Close the tail of a scraper conveyor's trough, which slides into a lathe's base until it meets the tunnel's closed end. Take y from that end and z from the tunnel's floor, on which the trough lies.

The piece stands between two side plates 224 mm apart. Its top meets a sheet deck at z 135, and at y 70 it continues as the trough's level floor, 3 mm thick with its underside at z 0. Scraper blades swing round the tail wheels just inside it: their edges sweep a radius of 47 mm about an axis at y 53, z 51.2. They have to carry along the chips that settle here.

Coolant with fine chips may stand up to the top edge, and none may leak. Its pressure is the only steady load, about 1.3 kPa at the bottom. The yearly quantity is 300.

Chips that settle where no blade reaches would stay there, so the wall follows the blades' sweep. It is one strip of 3 mm S235, 224 wide, laser-cut and rolled to an outside radius of 50. That gives 47 inside, about a centre at y 50, z 50. The blades turn about a point 3 mm further in and 1.2 mm higher, so they pass the floor with 1.2 mm to spare and the upright part with 3 mm. A square corner would leave a pocket that the blades never sweep.

The strip runs on flat for 20 mm past the curve. The weld to the floor at y 70 therefore joins two flat edges of equal thickness, and the curve itself has no seam across it.

The coolant's 1.3 kPa over a span of 224 mm bends the sheet to 0.0013 × 224²/8 ÷ (3²/6) = 5.4 N/mm², so strength doesn't set the thickness. The wall is welded to its neighbours and painted with the trough.

CAD program (OpenSCAD, mm):

```openscad
// Tail wall.

$fn = 180;

WIDTH = 230;
WALL = 3;
HALF = WIDTH / 2;
INSIDE = HALF - WALL;
TAIL_TOP = 135;
TAIL_CORNER = 50;
FLOOR_START = 70;

function arc(centre, radius, from, to) =
    let (steps = ceil($fn * abs(to - from) / 360))
    [for (i = [0:steps])
        let (angle = from + (to - from) * i / steps)
        centre + radius * [cos(angle), sin(angle)]];

// Section of bent metal: the wall runs down into the floor around a rounded corner.
module strip() {
    centre = [TAIL_CORNER, TAIL_CORNER];
    polygon(concat(
        [[0, TAIL_TOP]],
        arc(centre, TAIL_CORNER, 180, 270),
        [[FLOOR_START, 0], [FLOOR_START, WALL]],
        arc(centre, TAIL_CORNER - WALL, 270, 180),
        [[WALL, TAIL_TOP]]
    ));
}

rotate([90, 0, 90])
    linear_extrude(height = 2 * INSIDE, center = true)
        strip();
```
